We need the lower rear wall of a bench plate washer, 300 a year. It closes the wet bay and holds a drawer with three valves, which a technician pulls out to the rear.

Take x from the middle and heights from the bench. The wall's outer face lies 3 mm inside the side plates' rear edges. Their inner faces are at x = ±86.58, and M4 screws come through them 11 mm ahead of the wall's outer face, at heights 47 and 149. Below 17.92 the side plates bend inward under the floor, on an inside radius of 4.5 mm. The floor's top is at 15.7 and the electrics shelf's underside at 184.98.

The drawer is 90 wide and, with its valves, fills heights 77 to 146. Its face bears on the outside of the wall, x = ±62, heights 85 to 164, with M4 screws from behind at x = ±55, heights 92 and 157. It weighs about 4 N, centred some 70 mm inside. Expect splashes of salty wash liquid.

A wall with a window and screwed edges is a sheet job: 1.52 mm 5052, laser cut, with two bends and powder coat.

- The window spans x = ±47 and heights 75 to 156. That leaves 2 mm at the drawer's sides and below it, and 10 mm above the valves for their leads. The sill can't lie higher, since the drawer's screw heads reach down to 77 and pass over it. But the drawer's floor lies at 80.5, so the wall alone doesn't close the bay: a slot of 94 x 5.5 mm below the floor lets splashes out to the rear, as do the 2 mm on each side of it, up to the face at 85. The drawer's designer is therefore asked for a seal of soft closed-cell EPDM foam, 98 long, 10 deep and 15 mm high, with a notch of 90 x 7 mm in its top. The drawer's floor is glued into the notch, with the foam close against the inside of the face. That squeezes 8 mm of foam into the 5.5 below the floor and 4 mm into the 2 on each side, and the foam's ends reach up to 87.5, behind the face.
- Four pressed-in M4 nuts hold the drawer. At x = ±55 their 7.9 mm bodies stay 4 mm clear of the window's edge, so they don't narrow the way out.
- Both sides are folded forward 18 mm, from height 17.92 up, clear of the side plates' bends. These flanges carry the nuts for the side screws, and they stiffen the wall beside the window, where the drawer's 4 N x 70 mm comes in.
- The wall runs from 16 to 184.78, which leaves 0.3 mm over the floor and 0.2 mm under the shelf. The panel can then be fitted from behind with both in place.

CAD program (FreeCAD, mm):

```python
"""Rear panel. x runs from the middle and z from the bench; y runs rearward from the side plates' front edges, and their rear edges lie at 406."""

import FreeCAD as App
import Part
from FreeCAD import Vector

SIDES = (-1, 1)
CLINCH = {3: (4.2, 6.3, 1.5), 4: (5.4, 7.9, 2.0), 5: (6.4, 8.7, 2.0)}  # self-clinching nuts: shank, body, height
WIDTH, FOOT_H = 180, 10
DEPTH = 406
SIDE_T = 3.42
SIDE_R = 4.5
X_IN = WIDTH / 2 - SIDE_T
FLOOR_Z = FOOT_H + SIDE_T
SHEET = 1.52
BEND_R = 2
FLANGE = 18
NUT_LINE = 11
INSET = 3
BEND = SHEET + BEND_R
WEB_X = X_IN - BEND
PANEL_BOTTOM = 16
REAR_Y = DEPTH - INSET
SHELF_Z = 186.5
PANEL_NUTS = {  # y and z of the screws through the side plates
    "rear": [(REAR_Y - NUT_LINE, z) for z in (47, 149)],
}
DRAWER_WAY = (-47, 47, 75, 156)  # the drawer's screw heads pass over the sill; the gap under its floor needs a foam seal on the drawer
DRAWER_SCREWS = [(side * 55, z) for side in SIDES for z in (92, 157)]


def block(x0, x1, y0, y1, z0, z1):
    return Part.makeBox(x1 - x0, y1 - y0, z1 - z0, Vector(x0, y0, z0))


def upright_edges(shape, x, y):
    """The vertical edges at x on both sides."""
    return [
        e for e in shape.Edges
        if e.BoundBox.ZLength > 1
        and abs(abs(e.CenterOfMass.x) - x) < 0.01
        and abs(e.CenterOfMass.y - y) < 0.01
        and e.BoundBox.XLength < 0.01
        and e.BoundBox.YLength < 0.01
    ]


def drill(point, toward, d):
    """A cutter through the sheet whose outer face holds the point."""
    return Part.makeCylinder(d / 2, SHEET + 2, point + toward, -toward)


top, foot = SHELF_Z - SHEET - 0.2, FLOOR_Z + SIDE_R

# web with both side edges folded forward
panel = block(-X_IN, X_IN, REAR_Y - FLANGE, REAR_Y, foot, top)
panel = panel.cut(block(-X_IN + SHEET, X_IN - SHEET, REAR_Y - FLANGE - 1, REAR_Y - SHEET, foot - 1, top + 1))
panel = panel.makeFillet(BEND, upright_edges(panel, X_IN, REAR_Y))
panel = panel.makeFillet(BEND_R, upright_edges(panel, X_IN - SHEET, REAR_Y - SHEET))

# the web reaches below the flanges
panel = panel.fuse(block(-WEB_X, WEB_X, REAR_Y - SHEET, REAR_Y, PANEL_BOTTOM, foot)).removeSplitter()

x0, x1, z0, z1 = DRAWER_WAY
way = block(x0, x1, REAR_Y - SHEET - 1, REAR_Y + 1, z0, z1)
way = way.makeFillet(2, [e for e in way.Edges if e.BoundBox.YLength > 1 and e.BoundBox.XLength < 0.01 and e.BoundBox.ZLength < 0.01])

cutters = [way]
cutters += [drill(Vector(x, REAR_Y, z), Vector(0, 1, 0), CLINCH[4][0]) for x, z in DRAWER_SCREWS]
cutters += [
    drill(Vector(side * X_IN, y, z), Vector(side, 0, 0), CLINCH[4][0])
    for side in SIDES
    for y, z in PANEL_NUTS["rear"]
]

result = panel.cut(cutters)
Part.show(result)
```
